- Closes the front opening of a robot's cast frame, behind which lie a motor and its cables.
- Datum: the opening's centre.
- Opening: 104 mm high and 340 mm wide, corners of 12 mm radius.
- Four M6 threads, 63 mm above and below the centre and 181 mm to either side.
- A foam gasket lies between, 3 mm thick and squeezed to 2 mm.
- The frame's flat face ends 80 mm above and 76 mm below the centre. Side walls stand 228 mm out.
- Keeps out cement and feed dust; comes off for service with a hexagon key.
- 300 a year.

Nothing loads this cover but its gasket and a careless knock, so plain sheet will do: S235, 3.04 mm thick, laser-cut and painted. At 300 a year a pressed lid with a turned rim wouldn't earn its tool.

It is 146 × 382 mm, which overlaps the opening by 21 mm all round. That gives the foam a broad band to seal on and puts the screws outside the opening. The lower edge still lies 3 mm inside the end of the frame's flat face.

The four holes are 6.6 mm, so the cover drops on without fitting. The corners have the opening's 12 mm radius, with no sharp points for hands.

Only the corners are screwed, 362 mm apart along the width. Whether the foam stays tight in the middle of the long sides has to be tried.

The part in CadQuery (millimetres):

```python
"""Front cover. X points up and Y along the width, from the opening's centre; Z = 0 is the face on the gasket, 2 mm in front of the frame."""

import cadquery as cq

CLEARANCE = {3: 3.4, 4: 4.5, 5: 5.5, 6: 6.6, 8: 9, 10: 11, 12: 13.5, 16: 17.5, 20: 22, 30: 33}  # ISO 273
SHEET = 3.04  # covers
FRONT_WINDOW = (52, 170)  # half sizes
COVER_RIM = 21

result = (
    cq.Workplane("XY")
    .rect(2 * (FRONT_WINDOW[0] + COVER_RIM), 2 * (FRONT_WINDOW[1] + COVER_RIM))
    .extrude(SHEET)
    .edges("|Z")
    .fillet(12)
    .pushPoints([(i * (FRONT_WINDOW[0] + 11), j * (FRONT_WINDOW[1] + 11)) for i, j in ((1, 1), (-1, 1), (-1, -1), (1, -1))])
    .circle(CLEARANCE[6] / 2)
    .cutThruAll()
) if False else (
    cq.Workplane("XY")
    .rect(2 * (FRONT_WINDOW[0] + COVER_RIM), 2 * (FRONT_WINDOW[1] + COVER_RIM))
    .extrude(SHEET)
    .edges("|Z")
    .fillet(12)
    .faces(">Z")
    .workplane(origin=(0, 0, SHEET))
    .rarray(2 * (FRONT_WINDOW[0] + 11), 2 * (FRONT_WINDOW[1] + 11), 2, 2)
    .hole(CLEARANCE[6])
)
```
